- Rear wall of a foam-filled freezer cabinet; 2,000 a year.
- Datum, mm: x from cabinet centre, y back from its front, z up from the ground.
- Side walls' inner faces: x ±297.9. Top sheet's underside: z 818.4. Floor pan's upstand: rear face y 384.4, top z 49.
- Keep free: the compressor bay behind y 385 below z 230, and everything behind y 490 above it.
- Bay pipes (x, z): 8 mm at (−215, 160), 1.8 at (−150, 110), 4 at (−230, 56) and (−200, 56). A 12 mm drain drops at x 50, y 400.
- Upper tubes: 16 mm at x 132, z 620, 645 and 785; 12 mm at (188, 400) and (135, 330).
- Hole for the foam: 16 mm at (−100, 455).
- Anchor spigots, 6.4 mm: x −215 and 15 at z 318 and 714; (118, 730); (268, 618). They carry about 2.5 kg.
- Earth studs, M4, welded to the rear face: (220, 604) and (−200, 797).
- Must bond to foam and conduct protective earth to the floor pan.

The wall has to step round the compressor bay and still close the foam space. I fold it from one 0.6 mm sheet, so the 105 mm step has no seam along its folds for foam to leak through.

Galvanised steel needs no paint here, out of sight, and bare zinc can be spot-welded to the floor pan, which also makes the earth path. The foam stiffens the thin sheet once it has set, and the hung load is small.

Flanges of 15 mm lap the top and the side walls. The lower edge ends at z 38, which gives 11 mm of overlap on the floor's upstand. The bay leg and the step have no side flanges and stand 2 mm clear of each side wall, and so does the top 15 mm of the wall, above its side flanges; all those gaps must be sealed before foaming.

All openings are laser-cut in the flat: 0.2 mm over size for the sleeves and about 1 mm for the pipes, which have to be threaded through.

The part in FreeCAD (millimetres):

```python
"""Back. The back wall, folded round the compressor bay."""

import FreeCAD as App
import Part
from FreeCAD import Vector
from math import sqrt

HALF = 298.5
HEIGHT = 819
SKIN = 0.6
SKIN_R = 1.2
LAP = 15
FLOOR_Z = 34
BACK_Y = 490
BAY_Y = 385
BAY_Z = 230
SPIGOT_D = 6.5
POCKET_Y = 412
SUMP = 12
RISER_X = -215
LOOP_Z = (56, 758)
LOOP_TAILS = (-230, -200)
DRIER_X = -150
DRIER_Z = 110
SUCTION_Z = 160
GRID_TOP = 780
GRID_PITCH = 44
PASSES = 13
GRID_FOOT_XS = (-215, 15)
GRID_FEET = [(x, GRID_TOP - n * GRID_PITCH - 22) for x in GRID_FOOT_XS for n in (PASSES - 3, 1)]
DRAIN = (50, POCKET_Y - SUMP)
PORT = (188, 400)
VENT = (135, 330)
FILL_HOLE = (-100, BACK_Y, 455)
FILL_D = 16
BOX_SCREWS = [(118, 730), (268, 618)]
CONDUIT_X, HEAD_CONDUIT_Z, COLD_CONDUIT_ZS = 132, 785, (645, 620)
Y, Z = Vector(0, 1, 0), Vector(0, 0, 1)
INSIDE = HALF - SKIN


def span(half):
    return -half, half


def holes(places, way, d, length):
    """Drills that start 1 mm before each place and end 1 mm past the length."""
    return [Part.makeCylinder(d / 2, length + 2, Vector(*at) - way, way) for at in places]


def on_y(y, places):
    return [(x, y, z) for x, z in places]


def bent_line(p, radii):
    """Straights through the corners, with a quarter circle in each."""
    edges = []
    here = p[0]
    for a, b, c, r in zip(p, p[1:], p[2:], radii):
        come, go = (b - a).normalize(), (c - b).normalize()
        start, end = b - come * r, b + go * r
        middle = b + (go - come) * (r * (1 - sqrt(0.5)))
        edges.append(Part.LineSegment(here, start).toShape())
        edges.append(Part.Arc(start, middle, end).toShape())
        here = end
    edges.append(Part.LineSegment(here, p[-1]).toShape())
    return edges


def fold(corners, limits, t=SKIN, r=SKIN_R):
    """A folded section; the metal lies left of the line through the corners."""
    p = [Vector(x, y, limits[0]) for x, y in corners]
    lefts = [Z.cross((b - a).normalize()) * t for a, b in zip(p, p[1:])]
    q = [p[0] + lefts[0]]
    q += [b + m + n for b, m, n in zip(p[1:], lefts, lefts[1:])]
    q.append(p[-1] + lefts[-1])
    turns = [(b - a).cross(c - b).z > 0 for a, b, c in zip(p, p[1:], p[2:])]
    edges = bent_line(p, [r + t if turn else r for turn in turns])
    edges += bent_line(q, [r if turn else r + t for turn in turns])
    edges.append(Part.LineSegment(p[0], q[0]).toShape())
    edges.append(Part.LineSegment(p[-1], q[-1]).toShape())
    section = Part.Face(Part.Wire(Part.sortEdges(edges)[0]))
    return section.extrude(Z * (limits[1] - limits[0]))


top = HEIGHT - SKIN
wall = fold([(BAY_Y, FLOOR_Z + 4), (BAY_Y, BAY_Z), (BACK_Y, BAY_Z), (BACK_Y, top), (BACK_Y - LAP, top)], span(INSIDE - 2))
# stand the section up in the YZ plane: x to y, y to z, z to x
wall = wall.transformed(App.Placement(Vector(), App.Rotation(Vector(1, 1, 1), 120)).toMatrix())
sides = fold([(INSIDE, BACK_Y - LAP), (INSIDE, BACK_Y), (-INSIDE, BACK_Y), (-INSIDE, BACK_Y - LAP)], (BAY_Z + 3, top - LAP))
back = wall.fuse(sides).removeSplitter()

drills = holes(on_y(BACK_Y, GRID_FEET + BOX_SCREWS), -Y, SPIGOT_D, SKIN)
drills += holes([(CONDUIT_X, BACK_Y, z) for z in (HEAD_CONDUIT_Z, *COLD_CONDUIT_ZS)], -Y, 16.2, SKIN)
drills += holes(on_y(BACK_Y, [PORT, VENT]), -Y, 12.2, SKIN)
drills += holes([FILL_HOLE], -Y, FILL_D, SKIN)  # for the foam
for places, d in (([(RISER_X, SUCTION_Z)], 9), ([(DRIER_X, DRIER_Z)], 3), ([(x, LOOP_Z[0]) for x in LOOP_TAILS], 5)):
    drills += holes(on_y(BAY_Y, places), -Y, d, SKIN)
drills += holes([(*DRAIN, BAY_Z)], Z, 12.2, SKIN)

result = back.cut(drills)
Part.show(result)
```
